Cover the left side and wheel of a pool floor cleaner. Datum: x from the middle plane, nose toward −y, z from the floor.

- **Centre shell:** 2.5 mm thick. Its edge stands at x = 71.75 at z = 66 and leans outward 0.012 mm per mm of height. There the dome has a radius of 107.5 mm about a cross axis at y −7, z 82.5, and the bumper reaches y −126 and 115. Your outer face continues both.
- **Tray rim:** z = 66, below you.
- **Wheel:** 150 mm across, about y 0, z 75, from x = 92 outward. It must stay visible and removable sideways.
- **Chassis:** two posts end at z = 118, at (77.5, −84) and (77.5, 78). A 3.5 mm thread-forming screw rises 13.5 mm out of each.

Sun, chlorinated water and bumps into the wall at 5 m/min. Stay within x = 125. We need 150,000 a year.

Sunlight decides the material: ASA, injection moulded with a 2.5 mm wall.

The seam face starts at x = 72.25, which leaves a 0.5 mm gap, and leans with its neighbour, which also gives the mould its draft. Two edges that only butt would leave an open slit, so over the top of the dome a 1.4 mm lap reaches about 4 mm under the centre shell, with 0.4 mm of play below its inner face. It closes the slit from below but does not level the outer faces: a step between them would still show.

The wheel arch has a radius of 78 mm about the axle, 3 mm clear of the tyre, and is open outward so that the wheel slides off. The lower edge stops at z = 66.3, 0.3 mm above the tray rim, so the shell never holds the tray off its seat.

Two bosses, 7 mm across at their ends, come down to the chassis posts at z = 118. Their cored holes run up to z = 147 and 136, deeper than the screws reach at 131.5.

The part in FreeCAD (millimetres):

```python
"""Left shell."""

import math
import FreeCAD as App
import Part
from FreeCAD import Vector

WALL = 2.5
DRAFT = 0.6  # degrees, on the bosses and their cored holes
LEAN = math.tan(math.radians(DRAFT))
BOTH = (1, -1)
AXLE_Z = 75
RIM_Z = 66  # where the base meets the chassis
PILOT = 2.8
DOME_AXIS, FENDER_AXIS = (-7, 82.5), (-4, 80.5)  # y, z
DOME = [(0, 120), (39, 117), (55, 113.5), (72, 107.5), (87, 96.8), (95, 87)]  # x, radius
FENDER = [(70, 94), (86, 100), (95, 99), (104, 94), (111, 85), (116.5, 70)]
PLAN_X = [0, 32, 55, 72, 87, 97, 106, 112, 116]
PLAN_NOSE = [138.5, 136, 131, 126, 120, 114.5, 107.5, 97, 80]
PLAN_TAIL = [124, 122, 118.5, 115, 109.5, 105, 99.5, 91.5, 78]
BAND_NOSE = [(-138.8, 57), (-138.1, 78), (-137, 100), (-133.5, 127), (-125, 154)]  # y, z on the middle plane
BAND_TOP = [(-125, 154), (-106.5, 173.5), (-84.5, 189.5), (-62, 198.5), (-35, 203.5), (-8, 204.5), (19, 203.5), (46, 198.5), (69, 189)]
BAND_TAIL = [(90, 173), (107, 152), (118, 127), (122.3, 100), (123.6, 78), (124.3, 57)]
BAND_CROWN = 800  # the band falls by x squared over this
CREASE_R, FENDER_BLEND = 2, 8
FLANK_X, FLANK_Y = (26, 43), -7.5
FLANK_HIGH = [(0, 207.5), (42, 205.5), (79, 196.5), (110, 174), (131, 144), (134.5, 114), (137, 82), (138, 57)]  # y from the middle, z
FLANK_LOW = [(0, 195.5), (33, 190.5), (62, 176.5), (84, 157.5), (99, 134.5), (109, 108.5), (112, 82), (113, 57)]
LEDGE_Z = [70, 72.5, 76, 80, 84.5, 88, 91, 93, 94.5]  # the bumper's crease at each PLAN_X
LEDGE_SLOPE = [0.8, 0.9, 1.1, 1.2, 1, 0.75, 0.5, 0.3, 0.15]
SHELL_Z = RIM_Z + 0.3
SKIRT = [(86.5, SHELL_Z), (103, 82), (113, 90.5)]  # x, z of the lower edge toward the arch
ARCH_R = 78
BADGE = [(-138.5, 124.5), (-129.8, 133.5), (-116.8, 166.5)]  # y, z of the flat on the nose
DECK_Z = 207
SEAM_X, SEAM_GAP, SEAM_LEAN = 72, 0.5, 0.012
LAP_WIDTH, LAP_THICK, LAP_PLAY, LAP_ANGLE = 3, 1.4, 0.4, 45
SIDE_SCREWS, SIDE_SEAT_Z, SIDE_HOLE_Z = [(77.5, -84), (77.5, 78)], 118, (147, 136)


def inset(points, by):
    """A row of points moved to its right-hand side."""
    moved = []
    for k, (u, v) in enumerate(points):
        (u0, v0), (u1, v1) = points[max(k - 1, 0)], points[min(k + 1, len(points) - 1)]
        run = math.hypot(u1 - u0, v1 - v0)
        moved.append((u + by * (v1 - v0) / run, v - by * (u1 - u0) / run))
    return moved


def both_sides(points):
    """A row of points that starts on the middle plane, with its mirror image before it."""
    points = list(points)
    return [(-u, *rest) for u, *rest in points[:0:-1]] + points


def across(x, *runs):
    """A closed outline in the plane at x: a curve through each run of (y, z), and a line back to the start."""
    edges = []
    for run in runs:
        curve = Part.BSplineCurve()
        curve.interpolate(Points=[Vector(x, *p) for p in run], Parameters=[float(k) for k in range(len(run))])
        edges.append(curve.toShape())
    edges.append(Part.makeLine(Vector(x, *runs[-1][-1]), Vector(x, *runs[0][0])))
    return Part.Wire(edges)


def prism(points, way):
    """A flat polygon, drawn out along a vector."""
    corners = [Vector(*p) for p in points]
    return Part.Face(Part.makePolygon(corners + corners[:1])).extrude(Vector(*way))


def post(at, d, root, tip):
    """An upright round that has this diameter at its tip and grows toward its root."""
    height = abs(tip - root)
    wide = d / 2 + height * LEAN
    if tip > root:
        return Part.makeCone(wide, d / 2, height, Vector(*at, root))
    return Part.makeCone(d / 2, wide, height, Vector(*at, tip))


def edges_at(body, xs, zs):
    """The edges whose middles lie so far from the middle plane, and so high."""
    found = []
    for edge in body.Edges:
        middle = edge.valueAt(edge.getParameterByLength(edge.Length / 2))
        if xs[0] <= abs(middle.x) <= xs[1] and zs[0] <= middle.z <= zs[1]:
            found.append(edge)
    return found


def over_the_top(outline, axis, below):
    """An outline of (x, -radius), revolved over the top about an axis along x, from so many degrees below it."""
    centre = Vector(0, *axis)
    face = Part.Face(outline)
    face.Placement = App.Placement(centre, App.Rotation(Vector(1, 0, 0), below))
    return face.revolve(centre, Vector(-1, 0, 0), 180 + 2 * below)


def about_cross_axis(points, axis, below):
    """A curve of (x, radius), revolved over the top about an axis along x, from so many degrees below it."""
    points = [Vector(x, -r, 0) for x, r in points]
    curve = Part.BSplineCurve()
    curve.interpolate(points)
    first, last = points[0], points[-1]
    sides = Part.makePolygon([last, Vector(last.x, 0, 0), Vector(first.x, 0, 0), first])
    return over_the_top(Part.Wire([curve.toShape()] + sides.Edges), axis, below)


def band(depth):
    """The raised band and the bumper, which share one face at nose and tail; so far under the outer face."""
    nose, top = inset(BAND_NOSE, depth), inset(BAND_TOP + BAND_TAIL, depth)
    nose[-1] = top[0] = inset(BAND_NOSE + BAND_TOP[1:], depth)[len(nose) - 1]
    noses, tails = (inset(both_sides(zip(PLAN_X, halves)), depth) for halves in (PLAN_NOSE, PLAN_TAIL))
    sections = []
    for (x, front), (_, rear) in zip(noses, tails):
        fall = min(x * x / BAND_CROWN, 6) / (DECK_Z - RIM_Z)
        stretch = (front + rear) / (PLAN_NOSE[0] + PLAN_TAIL[0] - 2 * depth)
        runs = [[((y + PLAN_NOSE[0] - depth) * stretch - front, z - fall * (z - RIM_Z)) for y, z in run] for run in (nose, top)]
        sections.append(across(x, *runs))
    envelope = Part.makeLoft(sections, True, False, False, 8)
    high, low = ([(y + FLANK_Y, z) for y, z in inset(both_sides(run), by)] for run, by in ((FLANK_HIGH, depth / 2), (FLANK_LOW, depth)))
    x0, x1 = FLANK_X[0] - depth, FLANK_X[1] - depth * 0.7
    flanks = Part.makeLoft([across(-x1, low), across(-x0, high), across(x0, high), across(x1, low)], True, True, False, 8)
    sections = []
    for x, front, rear, z, slope in both_sides(zip(PLAN_X, PLAN_NOSE, PLAN_TAIL, LEDGE_Z, LEDGE_SLOPE)):
        z -= depth * math.hypot(1, slope)
        corners = [(12, 50), (12, z - 12 * slope), (-30, z + 30 * slope)]
        x += math.copysign(1, x) * (abs(x) == PLAN_X[-1])
        outline = [Vector(x, rear + y, h) for y, h in corners] + [Vector(x, -front - y, h) for y, h in corners[::-1]]
        sections.append(Part.makePolygon(outline + outline[:1]))
    body = flanks.fuse(Part.makeLoft(sections, True, False, False, 8)).common(envelope)
    badge = inset(BADGE, depth)
    badge += [(-150, badge[-1][1]), (-150, badge[0][1])]
    body = body.cut(prism([(-45, y, z) for y, z in badge], (90, 0, 0)))
    if not depth:
        body = body.makeFillet(CREASE_R, edges_at(body, (27, 36), (95, DECK_Z)) + edges_at(body, (75, 90), (80, 90)))
    return body


def skin(depth):
    """The dome, fenders and band as one solid, so far under its outer face."""
    fender = inset(FENDER, depth)
    body = about_cross_axis(inset(both_sides(DOME), depth), DOME_AXIS, 10)
    for side in BOTH:
        body = body.fuse(about_cross_axis([(side * x, r) for x, r in fender], FENDER_AXIS, 5))
    body = body.fuse(band(depth))
    if not depth:
        body = body.makeFillet(FENDER_BLEND, edges_at(body, (84, 88), (170, DECK_Z)))
    return body


def beyond_seam(shift):
    """All that lies outside the seam between the shells, which leans out a little for draft."""
    ends = [(SEAM_X + shift + SEAM_LEAN * (z - RIM_Z), -200, z) for z in (-100, 300)]
    return prism([*ends, (200, -200, 300), (200, -200, -100)], (0, 400, 0))


LAP_SLOPE = (DOME[4][1] - DOME[2][1]) / (DOME[4][0] - DOME[2][0])


def lap_radius(x, depth):
    """The radius of the cone that lies so far under the dome at the seam."""
    return DOME[3][1] + LAP_SLOPE * (x - DOME[3][0]) - depth * math.hypot(1, LAP_SLOPE)


def lap(outer, inner, xs, start):
    """A strip under the dome beside the seam, between two depths, from an angle above the front to the same above the rear."""
    corners = [Vector(x, -lap_radius(x, depth), 0) for x, depth in zip((*xs, *xs[::-1]), (outer, outer, inner, inner))]
    return over_the_top(Part.makePolygon(corners + corners[:1]), DOME_AXIS, -start)


def make_left_shell():
    room = skin(WALL)
    room = room.cut(lap(WALL / 2, WALL + LAP_PLAY + LAP_THICK, (SEAM_X - LAP_WIDTH - 1, SEAM_X + 4), LAP_ANGLE))
    for at in SIDE_SCREWS:
        room = room.cut(post(at, 7, 170, SIDE_SEAT_Z))

    kept = beyond_seam(SEAM_GAP / 2)
    kept = kept.fuse(lap(WALL + LAP_PLAY, 8, (SEAM_X - LAP_WIDTH, SEAM_X + 6), LAP_ANGLE - 3)).removeSplitter()

    # all that lies below the shell's lower edge and inside the wheel arch
    edge = SKIRT + [(200, SKIRT[-1][1]), (200, -100), (0, -100), (0, SHELL_Z)]
    below = prism([(x, -200, z) for x, z in edge], (0, 400, 0))
    arch = Part.makeCylinder(ARCH_R, 100, Vector(100, 0, AXLE_Z), Vector(1, 0, 0))

    shell = skin(0).cut(room).cut(below).cut(arch).common(kept)
    for at, top in zip(SIDE_SCREWS, SIDE_HOLE_Z):
        shell = shell.cut(post(at, PILOT - 0.4, SIDE_SEAT_Z, top))
    return shell


result = make_left_shell()
Part.show(result)
```
